- Nose end of a spraying quadcopter's frame: carries two folding arms and houses electronics. 300 a year.
- Datum: x aft from the tank's middle, y sideways from the centreline, z up from the ground (mm).
- Arm hinges: pad centres (−185, ±117, 395), facing 22.5° forward of sideways. Each has four M5 on 24 × 30, two 3 mm dowels and a 22 mm lead hole.
- Each arm lifts up to 147 N, 543 mm out from its pad.
- Two rails, 20 wide and 45 high, enter from behind at y = ±108, undersides at z = 363.5, ends at x = −148. They are screwed from below at x = −94, −114 and −134.
- The tank slides down behind, its front face at x = −76.5.
- Electronics deck: M3 at x = −153 and −212, y = ±54, underside at z = 442.
- Pump plate below: M4 at (−97, ±22) and (−232, ±30).
- Landing legs: a socket under each rail hangs on the rail's M5 screws at x = −94 and −134, whose 8 mm metal sleeves pass through the floor.
- Clips for the folded rear arms: two M3 through each side wall at x = −105, z about 395 and 407.
- Lead grommets: 20 mm holes in the floor at (−184, ±56).
- A sealed cover closes the top, on M3 inserts at (−124, ±126, 434), (−225, ±97.5, 458) and (−292, ±42, 486). Drizzle, dust and spray outside.

Each arm puts 147 × 0.543 = 80 N m into its pad. The sideways part, 80 × cos 22.5° = 74 N m, nearly balances between the two sides, so the shape has to carry it straight across. The fore-and-aft part, 80 × sin 22.5° = 31 N m a side, adds up, lifts the nose and goes into the rails. Two bulkheads, 4 mm thick at the foot, run from side to side at x = −153 and −212, one on either side of the hinge pads. Cheeks beside the rails tie the aft bulkhead to the wall that faces the tank.

I mould it in PA6-GF30 as an open tub with 3.5 mm walls. The outer walls draft 1° or more, so it leaves the mould upward. The walls' holes for hinges, clips and leads lie across that pull; they are drilled in a jig afterwards, which saves slides at 300 a year.

The deck's posts grow out of the bulkheads and are cored from below, so that they don't sink. Two sloped ribs lead the tank in and leave about 0.4 mm at the tightest point. The rim rises toward the nose and takes the cover's foam strip.

The part in build123d (millimetres):

```python
"""Front frame."""

from math import cos, hypot, radians, sin, tan
from build123d import *

FRONT_PAD, FRONT_SWEEP = (-185, 117, 395), 22.5
REAR_PAD, REAR_SWEEP = (163, 117.5, 445), 26
ARM_REACH, DIHEDRAL = 543, 2
REAR_HINGE_ROLL = 3  # lifts a folding rear arm over the front one
PROPELLER_HEADINGS = {"front left": 79, "front right": 50, "rear left": -61, "rear right": 5}
SPLIT = 28
PIN_Y = 32
ROOT_SCREWS = (24, 30)
LEAD_WAY = 22
ROOT_DOWELS = [(-15, 3), (15, 3)]
DOWEL_D = 3
FLOOR_Z, WALL, DRAFT, RIB_DRAFT, CORNER_R = 360, 3.5, 1, 0.5, 6
BAY_X, SIDE_Y = 84, 129
ROOM_R, ROOT_R, SHUT_OFF = 1.5, 1, 3  # radii between walls and at the roots of ribs and posts; the lean of edges where the mould's halves shut on each other
NOSE_X, NOSE_Y, NOSE_FLARE, NOSE_STEP_Z, NOSE_STEP = -289, 83, 11, 387, 0.8
FRONT_RIM_Z, RIM_KNEE_X, RIM_RISE = 428, -160, 22.5
TAIL_X, REAR_RIM_Z = 250, 490
RAIL_W = 20
RAIL_Y = 108
RAIL_PLAY = 0.3
RIB, BULKHEAD, FRONT_RIBS, CHEEK_Y, POST_D = 3, 4, (-153, -212), 92.5, 7
RAIL_WAYS, RAIL_WAY_Y = [(382, 14), (400, 19)], 107.5  # height and diameter; the upper one passes an XT60 plug
LIMITER_D = 8
TANK_GUIDES, TANK_GUIDE_Y = {-1: (76.8, 366, 398), 1: (78.4, 412, 466)}, 45  # for each frame end the crest's x and its two heights
NOSE_BAND, NOSE_PANEL, NOSE_RIBS = (10, 1.2), (6, 42, 394, 454, 1.5), [(54, 366, 414), (82, 366, 422)]  # height and relief; places along a facet from the prow, and heights
INNER_FLOOR = FLOOR_Z + WALL
WEDGE = DRAFT + DIHEDRAL
COVER_WALL = 2
COVER_GRIP = 4
GASKET = 2.1
REAR_COVER_TOP = 508
FRONT_COVER_SCREWS = [(-292, 42, 490), (-225, 97.5, 462), (-124, 126, 438)]
REAR_COVER_SCREWS = [(122, 126.5, 494), (226, 84, 494)]
CLIP_X = 105
CLIP_REACH = 58
BRACKET_SCREWS = (-51, -63)
LEG_X = 114
LEG_SCREWS = 40
LATCH_SCREWS = [(5.5, -13), (5.5, 13)]
BATTERY_LATCH_AT = (122, 87)
LATCH_STANDOFF = 70  # ties the latch to the frame
LATCH_POST_Z = REAR_COVER_TOP - COVER_WALL - LATCH_STANDOFF
PLATE_SCREWS = [(x, s * y) for x, y in ((-97, 22), (-232, 30)) for s in (-1, 1)]
SWITCH_X = 206
SWITCH_Z = 384
GROMMET_AT = (-184, 56)
GROMMET_D = 20
DECK_Z = 442
DECK_POST_Y = 54
BOARD_X = 219
BOARD_Z = 372
BOARD_SCREWS = (40, 108)
POWER_SWITCH_Z = 446
POWER_SWITCH_SCREWS = [(0, -20), (0, 20)]
PILOT_LAMP_D = 8
CLEAR = {3: 3.4, 4: 4.5, 5: 5.5}
INSERT_D, INSERT_HOLE = 4, 7
SUNK_HEAD = 8.96  # ISO 10642 M4
X, Y, Z = Vector(1, 0, 0), Vector(0, 1, 0), Vector(0, 0, 1)
CUT, COMMON = Mode.SUBTRACT, Mode.INTERSECT
SIDES = (-1, 1)


def slope(angle):
    return tan(radians(angle))


def corners(w, h, x=0, y=0):
    return [(x - w / 2, y - h / 2), (x + w / 2, y - h / 2), (x + w / 2, y + h / 2), (x - w / 2, y + h / 2)]


def both_sides(half):
    """The points of the side toward +y, then their mirror images."""
    return list(half) + [(p[0], -p[1], *p[2:]) for p in reversed(half) if p[1]]


def grown(points, by):
    """An anticlockwise polygon with its sides moved outward, all alike or each by its own amount."""
    by = by if isinstance(by, list) else [by] * len(points)
    lines = []
    for (x0, y0), (x1, y1), move in zip(points, points[1:] + points[:1], by):
        length = hypot(x1 - x0, y1 - y0)
        a, b = (y1 - y0) / length, (x0 - x1) / length
        lines.append((a, b, a * x0 + b * y0 + move))
    return [((c * e - f * b) / (a * e - d * b), (a * f - d * c) / (a * e - d * b)) for (a, b, c), (d, e, f) in zip(lines[-1:] + lines[:-1], lines)]


def outline(points, r=0, plane=Plane.XY):
    """A polygon with rounded corners, as a sketch on a plane."""
    if sum(a[0] * b[1] - b[0] * a[1] for a, b in zip(points, points[1:] + points[:1])) < 0:
        points = points[::-1]
    with BuildSketch(plane) as sketch:
        Polygon(*points, align=None)
        if r:
            fillet(sketch.vertices(), r)
    return sketch.sketch


def round_outline(d, plane):
    with BuildSketch(plane) as sketch:
        Circle(d / 2)
    return sketch.sketch


def prism(points, z0, z1, r=0, draft=0, mode=Mode.ADD, plane=Plane.XY):
    """Extrudes a polygon from z0 to z1; with draft it narrows on the way."""
    first = outline(points, r, plane.offset(z0))
    if not draft:
        return extrude(first, abs(z1 - z0), dir=plane.z_dir * (1 if z1 > z0 else -1), mode=mode)
    return loft([first, outline(grown(points, -abs(z1 - z0) * slope(draft)), r, plane.offset(z1))], ruled=True, mode=mode)


def boss(at, way, d, length, draft=0, mode=Mode.ADD):
    """A cylinder from a point, or from each of a list of points, along a direction; with draft it narrows on the way."""
    base = (Align.CENTER, Align.CENTER, Align.MIN)
    with Locations(*[Plane(point, z_dir=way) for point in (at if isinstance(at, list) else [at])]):
        if draft:
            Cone(d / 2, d / 2 - length * slope(draft), length, align=base, mode=mode)
        else:
            Cylinder(d / 2, length, align=base, mode=mode)


def level(points, z):
    return [(x, y, z) for x, y in points]


def hole(at, way, d, depth, draft=0):
    boss(at, way, d, depth, draft, CUT)


def inside_corners(builder, but=()):
    """The sharp hollow edges that the last feature has made, but for those of some faces."""
    new, normals, found = set(builder.edges(Select.NEW)) - {edge for face in but for edge in face.edges()}, {}, []
    for face in builder.faces():
        for edge in face.edges():
            if edge in new:
                normal = face.normal_at(edge @ 0.5)
                if normals.setdefault(edge, normal).cross(normal).dot(edge % 0.5) > 0.1:
                    found.append(edge)
    return found


def rounded_room(walls, low, high):
    """The room between two heights that planes enclose, with every corner rounded; the planes look into it."""
    with BuildPart() as room:
        prism(corners(800, 400), low + ROOM_R, high)
        for wall in walls:
            split(bisect_by=wall.offset(ROOM_R), keep=Keep.TOP)
        offset(amount=ROOM_R, kind=Kind.ARC)
    return room.part


def walls_between(low, high):
    """The planes from an anticlockwise polygon up to another; they look inward."""
    low, high = [Vector(point) for point in low], [Vector(point) for point in high]
    return [Plane(a, z_dir=(c - a).cross(b - a)) for a, b, c in zip(low, low[1:] + low[:1], high)]


def spot(place, x=0, y=0, z=0):
    return (place * Pos(x, y, z)).position


def heading(place, way):
    return spot(place, *way) - place.position


def standing(origin, x_dir, z_dir):
    return Plane(origin, x_dir, z_dir).location


class Arm:
    """Where one of the four arms stands. end: -1 in front, 1 behind; side: -1 left, 1 right."""

    def __init__(self, end, side):
        (x, y, z), sweep, roll = (FRONT_PAD, FRONT_SWEEP, 0) if end < 0 else (REAR_PAD, REAR_SWEEP, side * REAR_HINGE_ROLL)
        self.end, self.side, self.hand = end, side, end * side
        self.name = ("front" if end < 0 else "rear") + (" left" if side < 0 else " right")
        self.yaw = side * (90 - end * sweep)
        self.pad = Pos(x, side * y, z) * Rot(Z=self.yaw) * Rot(Y=DRAFT) * Rot(X=roll)
        self.root = self.pad * Rot(Y=-WEDGE)
        self.pod = self.root * Rot(X=-roll) * Pos(ARM_REACH, 0, 0)
        self.pivot = Pos(SPLIT, self.hand * PIN_Y, 0)
        self.socket = self.root * Rot(X=90 - 90 * self.hand)  # the same socket, turned over, serves the other hand
        self.link = self.socket * Pos(SPLIT, -PIN_Y, 0) * Rot(X=180)
        self.tube = "Arm tube" if end < 0 else self.name.capitalize() + " arm tube"
        self.propeller = PROPELLER_HEADINGS[self.name] - self.yaw
        wall_z = (REAR_PAD if end < 0 else FRONT_PAD)[2]
        low, high = 100, 130
        while high - low > 0.001:  # it folds until the tube lies in its clip
            self.fold = (low + high) / 2
            folded = self.root * self.pivot * Rot(Z=self.hand * self.fold) * self.pivot.inverse()
            along = heading(folded, X)
            seat = folded.position + along * ((-end * CLIP_X - folded.position.X) / along.X)
            outside = side * seat.Y > SIDE_Y + (seat.Z - wall_z) * slope(DRAFT) + CLIP_REACH / cos(radians(DRAFT))
            low, high = (self.fold, high) if outside else (low, self.fold)
        self.clip = standing(seat, (0, side * cos(radians(DRAFT)), -sin(radians(DRAFT))), X * self.hand)


ARMS = [Arm(end, side) for end in SIDES for side in SIDES]


def pad_side_x(pad, sweep, y):
    return pad[0] + (pad[1] - y) / slope(sweep) * (1 if pad[0] > 0 else -1)


FRONT_PLAN = both_sides([(-BAY_X, SIDE_Y), (pad_side_x(FRONT_PAD, FRONT_SWEEP, SIDE_Y), SIDE_Y), (pad_side_x(FRONT_PAD, FRONT_SWEEP, NOSE_Y), NOSE_Y), (NOSE_X, 0)])
FRONT_LEANS = [DRAFT, DRAFT, NOSE_FLARE, NOSE_FLARE, DRAFT, DRAFT, DRAFT]
REAR_PLAN = both_sides([(TAIL_X, REAR_PAD[1] - (TAIL_X - REAR_PAD[0]) * slope(REAR_SWEEP)), (pad_side_x(REAR_PAD, REAR_SWEEP, SIDE_Y), SIDE_Y), (BAY_X, SIDE_Y)])
SWITCH = Pos(*REAR_PAD) * Rot(Z=90 - REAR_SWEEP) * Rot(Y=DRAFT) * Pos(0, (REAR_PAD[0] - SWITCH_X) / cos(radians(REAR_SWEEP)), SWITCH_Z - REAR_PAD[2]) * Rot(Y=90)
TAIL_WALL = Pos(TAIL_X, 0, REAR_PAD[2]) * Rot(Y=DRAFT) * Pos(0, 0, POWER_SWITCH_Z - REAR_PAD[2]) * Rot(Y=90)
BATTERY_LATCH = Pos(*BATTERY_LATCH_AT, REAR_COVER_TOP) * Rot(Z=90)
LATCH_POSTS = [tuple(spot(BATTERY_LATCH, *screw))[:2] for screw in LATCH_SCREWS]


def frame_plan(end, z, inset=0):
    if end < 0:
        return grown(FRONT_PLAN, [(z - FRONT_PAD[2]) * slope(lean) - inset for lean in FRONT_LEANS])
    return grown(REAR_PLAN, (z - REAR_PAD[2]) * slope(DRAFT) - inset)


def tub(end, inset=0, mode=Mode.ADD, top=REAR_COVER_TOP):
    """The skin of a frame end, or what lies so far inside it."""
    return loft([outline(frame_plan(end, z, inset), CORNER_R - inset, Plane.XY.offset(z)) for z in (FLOOR_Z + inset, top)], ruled=True, mode=mode)


def flank(way, at, thickness):
    """The drafted side of a cross-wall that stands at x or y = at; way: where that side looks."""
    return Plane(Vector(at, at, INNER_FLOOR - 1) + way * thickness / 2, z_dir=way + Z * slope(RIB_DRAFT))


def frame_room(end, *flanks):
    """The room inside a frame end, or its share between cross-walls."""
    walls = walls_between(*[level(frame_plan(end, z, WALL), z) for z in (INNER_FLOOR, REAR_COVER_TOP)])
    return rounded_room([*walls, *flanks], INNER_FLOOR, REAR_COVER_TOP + 1)


def root_in(frame, ribs):
    """Joins ribs and posts to a frame end, and rounds their roots along floor and walls."""
    add(ribs)
    tops = [face for face in frame.faces().filter_by(GeomType.PLANE) if face.normal_at().Z > 0.9 and face.center().Z > INNER_FLOOR + 1]
    fillet(inside_corners(frame, but=tops), ROOT_R)


def rim_z(x):
    return FRONT_RIM_Z + max(RIM_KNEE_X - x, 0) * slope(RIM_RISE)


def under_rim(lift, mode):
    """All that lies under the front frame's rim, which rises toward the nose."""
    prism([(-400, 0), (0, 0)] + [(x, rim_z(x) + lift) for x in (0, RIM_KNEE_X, -400)], -250, 250, mode=mode, plane=Plane.XZ)


def posts(points, top, d=POST_D):
    foot = INNER_FLOOR - 1
    for x, y in points:
        loft([round_outline(d + 2 * (top - z) * slope(RIB_DRAFT), Plane((x, y, z), (0, y, 0), Z)) for z in (foot, (foot + top) / 2, top)])


def insert_seats(end):
    """The tops of a frame end's posts, which take heat-set inserts."""
    inner = level(DECK_POSTS, DECK_Z) if end < 0 else level(corners(*BOARD_SCREWS, BOARD_X), BOARD_Z) + level(LATCH_POSTS, LATCH_POST_Z)
    return inner + [(x, y, seat - COVER_GRIP) for x, y, seat in both_sides(FRONT_COVER_SCREWS if end < 0 else REAR_COVER_SCREWS)]


def leg_screws(end):
    return [(end * LEG_X + dx * LEG_SCREWS / 2, side * RAIL_Y) for side in SIDES for dx in SIDES]


def rail_screws(end):
    return both_sides([(end * LEG_X, RAIL_Y)])


def guide_blanks(end, z):
    """The room of a frame end's two tank guides, from their crests up or down to z."""
    high = TANK_GUIDES[end][2]
    for side in SIDES:
        prism(corners(20, RIB, end * (BAY_X - 7), side * TANK_GUIDE_Y), high, z, draft=RIB_DRAFT if z < high else -SHUT_OFF)


def tank_guides(end):
    """Two ribs on the wall that faces the tank; they slope up to the rim, to lead it in."""
    (crest, low, high), rim = TANK_GUIDES[end], FRONT_RIM_Z if end < 0 else REAR_RIM_Z - GASKET
    section = [(BAY_X + 2, low - 4), (crest + (high - low) * slope(RIB_DRAFT), low), (crest, high), (BAY_X - 1, rim), (BAY_X + 2, rim)]
    with BuildPart() as guides:
        for z in (FLOOR_Z, rim):
            guide_blanks(end, z)
        prism([(end * x, z) for x, z in section], -SIDE_Y, SIDE_Y, mode=COMMON, plane=Plane.XZ)
    return guides.part


def rail_notches(end, mode):
    for side in SIDES:
        prism(corners(8, RAIL_W + 2 * RAIL_PLAY, end * (BAY_X + 4), side * RAIL_Y), INNER_FLOOR, REAR_COVER_TOP, 0, -SHUT_OFF, mode)


def tank_side(end):
    """What both frame ends have where the rails come in and the tank passes."""
    rail_notches(end, CUT)
    add(tank_guides(end))
    hole(level(leg_screws(end), FLOOR_Z), Z, LIMITER_D, WALL)
    hole(level(rail_screws(end), FLOOR_Z), Z, CLEAR[4], WALL)
    hole(level(rail_screws(end), FLOOR_Z), Z, SUNK_HEAD + 0.4, 3, 45)


def wall_holes(end):
    """What a jig drills through a frame end's walls: mouth, direction, diameter, depth."""
    holes = []
    for arm in ARMS:
        if arm.end == end:
            holes += [(spot(arm.root, 2, y, z), heading(arm.root, -X), CLEAR[5], 10) for y, z in corners(*ROOT_SCREWS)]
            holes += [(spot(arm.root, 2, y, z), heading(arm.root, -X), DOWEL_D, 10) for y, z in ROOT_DOWELS]
            holes += [(spot(arm.pad, 1), heading(arm.pad, -X), LEAD_WAY, 12)]
        else:
            holes += [(spot(arm.clip, 1 - CLIP_REACH, y), heading(arm.clip, -X), CLEAR[3], 7) for y in BRACKET_SCREWS]
    if end < 0:
        return holes + [(Vector(FRONT_RIBS[0] + RIB, side * RAIL_WAY_Y, z), -X, d, 12) for side in SIDES for z, d in RAIL_WAYS]
    holes += [(spot(TAIL_WALL, x, y, 1), heading(TAIL_WALL, -Z), CLEAR[3], 7) for x, y in POWER_SWITCH_SCREWS]
    return holes + [(spot(TAIL_WALL, z=1), heading(TAIL_WALL, -Z), PILOT_LAMP_D, 9), (spot(SWITCH, z=1), heading(SWITCH, -Z), 12.2, 9)]


DECK_POSTS = [(x, side * DECK_POST_Y) for x in FRONT_RIBS for side in SIDES]


def nose_facet(side):
    """An upright plane square to one of the nose's two facets, at the prow: its x points outward, its y up, and offsets run along the facet."""
    along = Vector(FRONT_PLAN[2][0] - NOSE_X, side * NOSE_Y).normalized()
    return Plane((NOSE_X, 0, 0), Z.cross(along) * side, along * side)


def nose_relief(z, proud):
    return (z - FRONT_PAD[2]) * slope(NOSE_FLARE) + proud, z


def nose_trim():
    """The band under the nose's rim, and two upright ribs on each facet."""
    height, relief = NOSE_BAND
    with BuildPart() as trim:
        loft([outline(grown(frame_plan(-1, z), [relief if lean == NOSE_FLARE else -1 for lean in FRONT_LEANS]), CORNER_R, Plane.XY.offset(z)) for z in (FRONT_RIM_Z, REAR_COVER_TOP)], ruled=True)
        under_rim(0, COMMON)
        under_rim(-height, CUT)
        tub(-1, WALL / 2, CUT)
        prism(corners(200, 2 * SIDE_Y, FRONT_PLAN[2][0] - 90), FLOOR_Z, REAR_COVER_TOP, mode=COMMON)
    ribs = []
    for side in SIDES:
        for along, low, high in NOSE_RIBS:
            facet = nose_facet(side).offset(side * along)
            crest = nose_relief(high, -0.3)[0]
            with BuildPart() as upright:
                prism(corners(20, RIB, crest - 10), high, low, draft=DRAFT / 2, plane=Plane(facet.origin, facet.x_dir, Z))
                tub(-1, WALL / 2, CUT)
            ribs.append(upright.part)
    return [trim.part, *ribs]


drilled = True

aft, fore = FRONT_RIBS  # bulkheads from hinge to hinge; beside each rail a cheek ties the aft one to the tank's wall
behind = flank(X, aft, BULKHEAD)
rooms = [frame_room(-1, flank(-X, fore, BULKHEAD)), frame_room(-1, flank(X, fore, BULKHEAD), flank(-X, aft, BULKHEAD)),
         frame_room(-1, behind, *[flank(Y * -side, side * CHEEK_Y, RIB) for side in SIDES]), *[frame_room(-1, behind, flank(Y * side, side * CHEEK_Y, RIB)) for side in SIDES]]
with BuildPart() as over_bulkheads:
    add(frame_room(-1))
    split(bisect_by=Plane.XY.offset(FRONT_RIM_Z - 2), keep=Keep.TOP)
with BuildPart() as pillars:
    posts(DECK_POSTS, DECK_Z, POST_D + 4)
    for x, y, seat in FRONT_COVER_SCREWS:
        posts(both_sides([(x, y)]), seat - COVER_GRIP)
    tub(-1, 0.1, COMMON)
with BuildPart() as frame:
    tub(-1)
    add(rooms, mode=CUT)
    add(over_bulkheads.part, mode=CUT)
    under_rim(0, COMMON)
    root_in(frame, pillars.part)
    tank_side(-1)
    hole(level(both_sides([GROMMET_AT]), FLOOR_Z), Z, GROMMET_D, WALL)
    hole(level(PLATE_SCREWS, FLOOR_Z), Z, CLEAR[4], WALL)
    hole(level(DECK_POSTS, DECK_Z - INSERT_HOLE - 2), -Z, POST_D, DECK_Z - FLOOR_Z, -DRAFT)  # the tall posts are cored from below
    bands = []
    for z in (FLOOR_Z - 1, NOSE_STEP_Z):  # the chin is set back under a step
        inner = grown(frame_plan(-1, z), [-NOSE_STEP if lean == NOSE_FLARE else 5 for lean in FRONT_LEANS])[2:5]
        bands.append(outline(inner + [(x - 10, y) for x, y in reversed(inner)], 0, Plane.XY.offset(z)))
    loft(bands, ruled=True, mode=CUT)
    add(nose_trim())
    hole(insert_seats(-1), -Z, INSERT_D, INSERT_HOLE)
    near, far, low, high, depth = NOSE_PANEL  # a field sunk into the left facet, deepest at its top
    prism([nose_relief(low, 0.1), nose_relief(high, -depth), nose_relief(high, depth)], -near, -far, mode=CUT, plane=nose_facet(-1))
    for drilling in wall_holes(-1) if drilled else []:
        hole(*drilling)

result = frame.part
```
